In the corner between a column's front wall and side wall, this part carries the screw drive of a grinding head. The upright 40 mm ball screw stands 102 mm from the side wall and 325 mm from the front wall, and passes through the part; its housing has a flange 130 mm square with four M10 threads on a 100 mm square. The complete head, with screw and housing, is pushed in level from the rear, and its slide then travels past 165 mm from the side wall; the slide reaches back to 250 mm from the front wall, 10 mm short of the housing's flange. The screw must stand parallel to the head's ways. Each machine has one at the right with the housing on top, and one at the left with the housing beneath, and at full feed either screw pulls its housing off with 11.3 kN; that makes 80 a year. Both walls have openings: at the right, one in the side wall bares the top 8 mm of the part's edge from 205 mm behind the front wall on; at the left, a hatch in the front wall leaves only the 52 mm next to the side wall to weld to.

Because the head arrives from the rear with its screw in place, a plain hole will not do. A slot 46 mm wide, open to the rear, lets the 40 mm screw in with 3 mm on each side.

The shelf is S235 plate, 163 x 395 x 30 mm, flame-cut and welded to both walls, so that it cannot twist about one edge. At that width it would end 2 mm short of the passing slide, which is too little: a flame-cut edge in a welded column can stand 2 mm out. The plate is therefore cut back by 5 mm, to a width of 158 mm, from the front wall to the seat's front edge 255 mm behind it; that leaves 7 mm. Along the seat the slide passes only as the head is pushed in, and the screw holes, 5.5 mm from the edge, leave no room for such a cut; there the edge must be ground back after welding wherever it stands more than 163 mm out from the side wall. Beside the seat of the right-hand shelf, the side wall backs only 22 of the 30 mm. If only 140 mm of that joint worked, the bending stress there would be 11 300 x 102 / (140 x 22² / 6) = 102 N/mm², under half of the 225 N/mm² at which S235 of this thickness yields.

Welding leaves the plate out of square. The housing therefore gets a seat 5 mm deep, milled square to the ways in the finished column, with 25 mm of plate left under it. The seat is open to the rear as well, so the flange slides straight on. Turned over, the same shelf serves the other side.

CAD program (CadQuery, mm):

```python
"""Feed shelf. Carries the feed housing on a milled seat; the slot lets the ball screw in from the rear.

The origin lies on the grinding spindle's axis, level with the plate's underside: the side wall is at x = 420, the front wall at y = -125.
Drawn for the right side, with the housing on top.
"""

import cadquery as cq

COL_X = 440
WALL = 20
IN_X = COL_X - WALL
FRONT_Y = 30
FRONT_IN = FRONT_Y + WALL
WHEEL_Y = 175
SLIDE_X = 255
FEED_X = 318
FEED_Y = 200
FEED_D = 40
SHELF_T = 25
SHELF_PLATE = 30
CLEAR = {3: 3.4, 4: 4.5, 5: 5.5, 6: 6.6, 8: 9, 10: 11, 12: 13.5, 16: 17.5}
SHELF_SEAT = 140  # side of the square seat, centred on the feed axis
SLIDE_CUT = 5  # taken off the plate's edge where the slide travels past

left = SLIDE_X + 2
front = FRONT_IN - WHEEL_Y
back = FEED_Y + SHELF_SEAT / 2
slot_run = back - FEED_Y
slot_width = FEED_D + 6

# Plate
part = (
    cq.Workplane("XY", origin=(left, front, 0))
    .rect(IN_X - left, back - front, centered=False)
    .extrude(SHELF_PLATE)
)

# Edge cut back beside the travelling slide, from the front wall to the seat
part = (
    part.copyWorkplane(cq.Workplane("XY", origin=(left, front, 0)))
    .rect(SLIDE_CUT, FEED_Y - SHELF_SEAT / 2 - front, centered=False)
    .cutBlind(SHELF_PLATE)
)

# Slot for the ball screw, open to the rear
part = (
    part.copyWorkplane(cq.Workplane("XY", origin=(FEED_X, FEED_Y, 0)))
    .pushPoints([(0, slot_run / 2)])
    .slot2D(slot_run + slot_width, slot_width, 90)
    .cutBlind(SHELF_PLATE)
)

# Milled seat
part = (
    part.copyWorkplane(cq.Workplane("XY", origin=(FEED_X, FEED_Y, SHELF_T)))
    .rect(SHELF_SEAT, SHELF_SEAT)
    .cutBlind(SHELF_PLATE - SHELF_T)
)

# Clearance holes for the M10 feed screws
result = (
    part.copyWorkplane(cq.Workplane("XY", origin=(FEED_X, FEED_Y, 0)))
    .rarray(100, 100, 2, 2)
    .circle(CLEAR[10] / 2)
    .cutBlind(SHELF_T)
)
```
